- Holds the motor of a small screw-driven lift in a plate stacker. The screw must stand parallel to the lift's rail over 64 mm of travel.
- Datum: the upright bulkhead's rear face, the lift's middle plane, and heights above the bench.
- Bulkhead: two 4.5 mm holes, 29.5 mm either side of the middle, 53 mm up. The rail's foot is at 58 mm.
- Motor: NEMA 17, 42.3 mm square with 4 mm corner chamfers, 40 mm long, hanging shaft up. Axis 27.5 mm from the bulkhead, mounting face 54 mm up, 22 mm pilot, four M3 threads on a 31 mm square.
- Base plate beneath: top at 11 mm.
- Light fork: seat at 57 mm, two M3 screws 10.5 mm either side of the middle, 55 mm from the bulkhead.
- Spills fall 84 mm from the bulkhead.
- A stall loads the screw with 139 N, up or down.
- 300 a year.

The screw has to follow the rail, so the shelf is milled from 6061-T6 with its back face square to its top, and the pocket floor that the motor seats on parallel to that top. A bent bracket half a degree out would lead the nut 64 x tan 0.5° = 0.56 mm astray. Sideways, milling doesn't help: the bulkhead's 4.5 mm holes leave each M4 screw 0.25 mm either way, so the shelf can sit 0.5 / 59 = 0.5° askew and lead the nut 0.54 mm astray. Its top is therefore set with a small square against the rail's side, the one with no stop pin beside it, before the two screws are tightened. Notes in the model below call for this setting, for a back face square within 0.02 mm over its 8 mm height and for a pocket floor parallel within 0.05 mm over its 43.5 mm. The two limits together lead the nut at most 64 x (0.02 / 8 + 0.05 / 43.5) = 0.23 mm astray.

The plate is 8 mm thick, which leaves 2 mm above and below the M4 threads in its back edge. A stall puts 139 x 27.5 = 3.8 N·m on that joint. With the lower edge 4 mm below the screws, each takes about 480 N.

A motor under the full 8 mm would reach down to 9 mm, into the base plate. A 43.5 mm square pocket therefore lets it up to a 3 mm web, and its underside stays 3 mm clear. The pocket's 5.5 mm corner radii clear the motor's chamfers and suit an ordinary cutter.

The 23 mm pilot hole and 3.4 mm screw holes let the motor be centred on the nut before it is tightened. The shelf ends 64 mm from the bulkhead, 20 mm short of falling spills.

The part in FreeCAD (millimetres):

```python
"""Motor shelf. x is from the lift's middle and z from the bench; the bulkhead's rear face is at y = -58."""

import FreeCAD as App
import Part
from FreeCAD import Vector

BULK_Y = -58


def pair(x, *rest):
    return [(-x, *rest), (x, *rest)]


SCREW_Y = -30.5
MOTOR_W = 42.3
MOTOR_PITCH = 31
PILOT_D = 22
SHELF_Z, SHELF_T, SHELF_X, SHELF_BACK, MOTOR_Z = 57, 8, 35, 6, 54
STEM_BACK = -2
VANE_T = 2
FORK_Y = STEM_BACK - VANE_T / 2
FORK_SCREWS = pair(10.5, FORK_Y)
MOTOR_SCREWS = [(x, SCREW_Y + y) for x, in pair(MOTOR_PITCH / 2) for y, in pair(MOTOR_PITCH / 2)]
SHELF_SCREWS = pair(29.5, SHELF_Z - SHELF_T / 2)
CLEAR = {2.5: 2.7, 3: 3.4, 4: 4.5, 5: 5.5}


def holes(points, d):
    """Vertical holes through the shelf."""
    return [Part.makeCylinder(d / 2, SHELF_T + 2, Vector(x, y, SHELF_Z - SHELF_T - 1)) for x, y in points]


def blind(points, direction, d, depth):
    """Holes that start at the points and end in the drill's point."""
    tools = []
    for p in points:
        tools.append(Part.makeCylinder(d / 2, depth, p, direction))
        tools.append(Part.makeCone(d / 2, 0, 0.3 * d, p + direction * depth, direction))
    return tools


def tapped(points, direction, d, pitch, depth):
    tools = blind(points, direction, d - pitch, depth + 3 * pitch)
    return tools + [Part.makeCylinder(d / 2, depth, p, direction) for p in points]


def motor_pocket():
    w = MOTOR_W + 1.2
    pocket = Part.makeBox(w, w, SHELF_T, Vector(-w / 2, SCREW_Y - w / 2, MOTOR_Z - SHELF_T))
    corners = [e for e in pocket.Edges if e.BoundBox.ZLength > SHELF_T / 2]
    return pocket.makeFillet(5.5, corners)


# Mill the back face, at BULK_Y, square to the top within 0.02.
# When fitting, set the top with a square against the rail's side, then tighten the two shelf screws.
shelf = Part.makeBox(2 * SHELF_X, SHELF_BACK - BULK_Y, SHELF_T, Vector(-SHELF_X, BULK_Y, SHELF_Z - SHELF_T))
# Mill the pocket's floor, where the motor seats, parallel to the top within 0.05.
shelf = shelf.cut(motor_pocket())

tools = holes([(0, SCREW_Y)], PILOT_D + 1)
tools += holes(MOTOR_SCREWS, CLEAR[3])
tools += holes(FORK_SCREWS, 3)
tools += tapped([Vector(x, BULK_Y, z) for x, z in SHELF_SCREWS], Vector(0, 1, 0), 4, 0.7, 10)
for tool in tools:
    shelf = shelf.cut(tool)

result = shelf.removeSplitter()
Part.show(result)
```
